An electronics box draws air through one wall and lets it out through the opposite one. Please design the cover for these openings; two a year.

The wall is 2 mm sheet with a 116 mm round opening and four 4.5 mm holes on a 105 mm square about it. Tapping screws of 3.9 mm come from inside and reach 11 mm beyond the wall; on one wall they also pass a 25 mm thick fan. Between cover and wall lies a filter mat, 140 mm square and 15 mm thick, with its corners notched so that 93 mm remains between notches. The cover must hold it in place.

There is room for 155 mm square on the wall. Expect fine sand falling and thrown up from below, and an occasional knock. The mat is changed by hand.

The mat sets the size: a frame of 140 mm inside with 4 mm walls is 148 mm square. It stands 20 mm off the wall. Fifteen slats take the outer 5.5 mm and leave 14.5 mm for the 15 mm mat, so it is nipped and cannot flutter.

The slats slope at 45 degrees, outer edge down, so that falling sand slides off outward. What drifts past them meets the mat.

In the mat's notched corners stand four blocks, 13 mm high, each with a 3.1 mm hole. Tapping screws from inside cut their own thread there, so nothing shows outside and no inserts are needed. Both walls have the same holes, so one cover serves both.

For two pieces a mould makes no sense. Sintered PA12 forms frame, slats and blocks in one, without supports between the slats, and is tough enough for knocks.

CAD program (build123d, mm):

```python
"""Vent. Louvres, lying on the wall at z = 0; the slats shed toward -y."""

from build123d import *

UP = (Align.CENTER, Align.CENTER, Align.MIN)
VENT = (148, 20)
VENT_SLATS = 15
FAN_HOLES = 105


def grid(x, y):
    return [(x, y), (-x, y), (-x, -y), (x, -y)]


size, deep = VENT
inside = size - 8
with BuildPart() as vent:
    with BuildSketch():
        RectangleRounded(size, size, 5)
        RectangleRounded(inside, inside, 2, mode=Mode.SUBTRACT)
    extrude(amount=deep)
    with BuildSketch(Plane.YZ):
        with Locations((0, deep)):
            with GridLocations(inside / VENT_SLATS, 0, VENT_SLATS, 1):
                Polygon((-4, 0), (-1, 0), (4.5, -5.5), (1.5, -5.5), align=None)
    extrude(amount=size / 2 - 2, both=True)
    with Locations(*grid((size + FAN_HOLES) / 4 - 4.5, (size + FAN_HOLES) / 4 - 4.5)):
        Box((size - FAN_HOLES) / 2 + 3, (size - FAN_HOLES) / 2 + 3, 13, align=UP)
    with Locations(*grid(FAN_HOLES / 2, FAN_HOLES / 2)):
        Cylinder(1.55, 13, align=UP, mode=Mode.SUBTRACT)

result = vent.part
```
